Design the left-hand cover of a robot's upper arm. It keeps fingers and dust away from the arm's frame and cables, and carries no load beyond knocks.

Origin: shoulder axis on the arm's middle plane, x toward the elbow axis at 285, z outward. Seen from outside with x to the left, y points up. A matching right half meets it at z = 0. It can be fixed to M2.5 threads in a plate at z = 34 (x = 40, y = -15) and in a tube at z = 16 (x = 125 and 200, y = -13). The tube is 32 mm square, centred on y = -8. The plate is 5 mm thick; from the shoulder, where it stays within radius 30.4, it runs to x = 73.5, there 28 mm wide and centred on y = -8 too.

Around the shoulder, fixed parts reach out to z = 28.5, and within radius 30.4 to z = 32; the arm swings past them by 195°, up and over from 7° above level. They are a housing 68 mm round and the equally wide bracket under it, which reaches z = 34 from 40 mm below the axis. At the elbow a 68 mm round housing stands still in the arm, and from z = 29.1 outward the forearm's own cover turns, at radius 34.5. Folded, the forearm comes down to y = 17 between x = 215 and 250, and from z = 29.1 outward to y = -2. Six screws on a 30 mm circle about the shoulder axis must stay in reach, with heads up to z = 36. A separate 58 mm cap, bonded on last, closes a 48 mm hole over them. Moulds here are two-part, without slides. 1,000 a year.

With no load to carry and a shape that blends a round joint into a slim arm, this is a moulding. PC-ABS takes knocks well, and a 1.8 mm wall is enough. Everything is shaped to leave the mould along z: walls lean by 1.5°, bosses and screw wells by 1°, and the openings for the two joints close on faces that slope by 3°.

Over the shoulder the cover is a shallow drum of 34.5 mm radius whose top is at z = 39. Below 29.1 it is cut away there, so the fixed parts can pass. This leaves a slot of 10 to 18 mm beside the shoulder housing: a finger and dust can reach the frame there. The cover's edge comes within 6 mm of the fixed bracket at the end of the swing, and within 10 mm when the arm folds, and can crush a finger both times. The cover can't close the slot, as the bracket sweeps past and the plate is in the way. So a lasting hand-crushing sign, 15 mm high, stands beside that edge: a polyester label, printed on its back against wear and stuck on the flat outer face with its middle at x = 62, y = -8. The arm's instructions must keep hands off the shoulder while it is powered and, as the arm has no brakes and sinks when the power goes, until it has come to rest. They must also have dust cleared from the slot, with the arm folded and switched off. Sign and instructions only warn: whether to accept this crushing point or to shorten the swing is for the lead engineer to decide, before the mould is cut. A 48 mm window in the drum gives access to the six hub screws, and the bonded cap then closes it.

Toward the elbow the half width falls from 38 mm to 24 and ends at 27, about 2 mm under the forearm's turning cover. A round opening clears the elbow housing.

Three bosses reach down to the plate and the tube. Each has a well for its screw head and a 1.8 mm floor. The edge stops 0.3 mm short of the middle plane, so that the halves don't hold each other off their seats. A moulding of this size scatters by 0.1 to 0.2 mm, so at 0.1 mm some halves would touch. The right half's designer is asked for the same 0.3 mm: the seam is then 0.6 mm wide, and still 0.2 mm if both halves come out 0.2 mm proud. No finger fits into it, and it lets in far less dust than the slot.

CAD program (FreeCAD, mm):

```python
"""Upper arm cover left. The program's z points inward, so the cover lies at negative z, from -0.3 to -39.
The hand-crushing label, 15 high, goes on the flat outer face at x = 62, y = -8."""

import math
import FreeCAD as App
import Part
from FreeCAD import Vector

upper_length = 285
clearance = {2: 2.4, 2.5: 2.9, 3: 3.4, 4: 4.5, 5: 5.5}
counterbore = {2: 4.2, 2.5: 5, 3: 6, 4: 7.5}
large_d = 68  # outside of housing and gear cap
fork = 29  # from the arm's middle to a cheek's inner face
cheek_t = 5
beam_y = -8
tube_w = 32
cover_wall, draft, drum_r, drum_top, drum_edge, fork_gap, window_d = 1.8, 1.5, 34.5, 39, 3.5, 29.1, 48
shut_off, seam = 3, 0.3  # slope of the faces on which the mould closes; half the gap between two covers
shoulder_opening = [(-90, -90), (25, -90), (65, 90), (-90, 90)]  # where the joints turn in the covers
upper_rows = ((6, -31, 30, 38, 6), (30, -32, 24, 38, 6), (52, -31, 16, 38, 6), (76, -30, 14, 38, 6), (102, -29, 13, 33, 5),
              (132, -28, 12, 27, 4), (172, -28, 12, 24, 4), (215, -28, 12, 25, 4), (245, -29, 14, 27, 4), (272, -31, 19, 27, 4))
upper_cover_screws = ((125, beam_y - 5), (200, beam_y - 5))


def cone(d0, z0, z1, slope, at=(0, 0)):
    """A drafted round: d0 across at z0, widening upward by slope degrees a side."""
    return Part.makeCone(d0 / 2, d0 / 2 + (z1 - z0) * math.tan(math.radians(slope)), z1 - z0, Vector(at[0], at[1], z0))


def spline(points, ways):
    """A cubic curve through the points, one unit of parameter apart, with the given end derivatives."""
    last = len(points) - 1
    second, second_last = points[0] + ways[0] * (1 / 3), points[-1] - ways[1] * (1 / 3)
    pivots, rights = [3.5], [points[1] * 6 - second * 1.5]
    for k in range(2, last):
        pivot, right = 4, points[k] * 6
        if k == last - 1:
            pivot, right = 3.5, right - second_last * 1.5
        right = right - rights[-1] * (1 / pivots[-1])
        pivots.append(pivot - 1 / pivots[-1])
        rights.append(right)
    inner = [rights[-1] * (1 / pivots[-1])]  # from the last pole back to the first
    for pivot, right in zip(pivots[-2::-1], rights[-2::-1]):
        inner.append((right - inner[-1]) * (1 / pivot))
    curve = Part.BSplineCurve()
    curve.buildFromPolesMultsKnots([points[0], second, *inner[::-1], second_last, points[-1]],
                                   [4] + [1] * (last - 1) + [4], [float(k) for k in range(last + 1)], False, 3)
    return curve.toShape()


def half_section(x, y0, y1, high, n, low):
    """An arch across x on a flat bottom at low; n = 2 is an ellipse, 6 nearly square. It leans in by the draft."""
    y, half, lean = (y0 + y1) / 2, (y1 - y0) / 2, math.tan(math.radians(draft)) * (high - low)
    turns = [k * math.pi / 400 for k in range(401)]
    rise = [math.sin(t) ** (2 / n) if 0 < k < 400 else 0 for k, t in enumerate(turns)]
    fine = [Vector(x, y + (half - lean * r) * math.copysign(abs(math.cos(t)) ** (2 / n), math.cos(t)), low + (high - low) * r)
            for t, r in zip(turns, rise)]
    run = [0]
    for a, b in zip(fine, fine[1:]):
        run.append(run[-1] + (b - a).Length)
    points = [fine[0]]
    for k in range(1, 16):
        s = run[-1] * k / 16
        i = sum(1 for r in run if r <= s) - 1
        points.append(fine[i] + (fine[i + 1] - fine[i]) * ((s - run[i]) / (run[i + 1] - run[i])))
    points.append(fine[-1])
    ways = [Vector(0, -lean, way * (high - low)).normalize() * (run[-1] / 16) for way in (1, -1)]
    return Part.Wire([spline(points, ways), Part.LineSegment(fine[-1], fine[0]).toShape()])


def even(rows, count=20):
    """Rows at even steps, on curves through the given ones that never overshoot."""
    steps = [b[0] - a[0] for a, b in zip(rows, rows[1:])]
    rates = [[(v - u) / h for u, v in zip(a, b)] for a, b, h in zip(rows, rows[1:], steps)]
    slopes = [rates[0], *([2 * p * q / (p + q) if p * q > 0 else 0 for p, q in zip(a, b)] for a, b in zip(rates, rates[1:])),
              rates[-1]]
    out = []
    for i in range(count):
        s, k = i * sum(steps) / (count - 1), 0
        while k < len(steps) - 1 and s > steps[k]:
            s, k = s - steps[k], k + 1
        t, h = s / steps[k], steps[k]
        out.append([(1 + 2 * t) * (1 - t) ** 2 * a + t * (1 - t) ** 2 * h * p + t * t * (3 - 2 * t) * b + t * t * (t - 1) * h * q
                    for a, b, p, q in zip(rows[k], rows[k + 1], slopes[k], slopes[k + 1])])
    return out


def cover_body(rows, wall=0):
    """Half a link with the drum over its joint; with a wall, the room inside it."""
    rows, low = even(rows), -1 if wall else seam
    near = [(rows[max(k - 1, 0)], rows[min(k + 1, len(rows) - 1)]) for k in range(len(rows))]
    inset = [[wall * math.hypot(1, (b[i] - a[i]) / (b[0] - a[0])) for i in (1, 2, 3)] for a, b in near]
    top = drum_top - wall
    drum = cone(2 * (drum_r - wall + (fork_gap - low) * math.tan(math.radians(draft))), low, top, -draft)
    drum = drum.makeFillet(drum_edge - wall, [e for e in drum.Edges if e.CenterOfMass.z > top - 0.01])
    arm = Part.makeLoft([half_section(x, y0 + a, y1 - b, high - c, n, low)
                         for (x, y0, y1, high, n), (a, b, c) in zip(rows, inset)], True, False, False, 8)
    if not wall:
        # lengthen the arm downward and trim it, so that the parting face is a true plane
        bottom = min(arm.Faces, key=lambda f: f.CenterOfMass.z)
        arm = arm.fuse(bottom.extrude(Vector(0, 0, -1)))
        arm = arm.cut(Part.makeBox(400, 200, 10, Vector(-50, -100, low - 10)))
    return drum.fuse(arm).removeSplitter()


def screw_wells(screws, top):
    """For each (x, y, z of its seat): the boss inside a cover, and the well and hole through it."""
    bosses, wells = [], []
    for x, y, z in screws:
        bosses.append(cone(counterbore[2.5] + 3.2, z, top, 1, at=(x, y)))
        well = cone(counterbore[2.5] + 0.4, z + cover_wall, top + 1, 1, at=(x, y))
        wells.append(well.fuse(cone(clearance[2.5] + 0.2, z, z + cover_wall, 1, at=(x, y))))
    return bosses, wells


def gap(points, top):
    """An opening from the parting up to top; its sides lean in by the shut-off slope. Points run anticlockwise."""
    low = -2
    inward = (top - low) * math.tan(math.radians(shut_off))
    corners = [Vector(x, y, low) for x, y in points]
    upper = []
    for k, p in enumerate(corners):
        u = (p - corners[k - 1]).normalize()
        v = (corners[(k + 1) % len(corners)] - p).normalize()
        upper.append(p + (v - u) * (inward / (u.x * v.y - u.y * v.x)) + Vector(0, 0, top - low))
    return Part.makeLoft([Part.makePolygon(c + c[:1]) for c in (corners, upper)], True, True)


upper_cover_seats = [(40, beam_y - 7, fork + cheek_t)] + [(x, y, tube_w / 2) for x, y in upper_cover_screws]
bosses, wells = screw_wells(upper_cover_seats, drum_top)

# Outside, room, what is sunk from outside, and what is left open from the parting
outside = cover_body(upper_rows)
room = cover_body(upper_rows, cover_wall)
for boss in bosses:
    room = room.cut(boss)
sunken = wells + [cone(window_d, drum_top - cover_wall, drum_top + 1, draft)]
gaps = [
    gap(shoulder_opening, fork_gap),
    cone(large_d + 4.5, -2, drum_top, -shut_off, at=(upper_length, 0)),
    gap([(upper_length - 23, -45), (upper_length, -45), (upper_length, -20), (upper_length - 23, -20)], drum_top),
]

cover = outside
for tool in [room] + sunken + gaps:
    cover = cover.cut(tool)
cover = cover.removeSplitter()

result = cover.mirror(Vector(0, 0, 0), Vector(0, 0, 1))
Part.show(result)
```
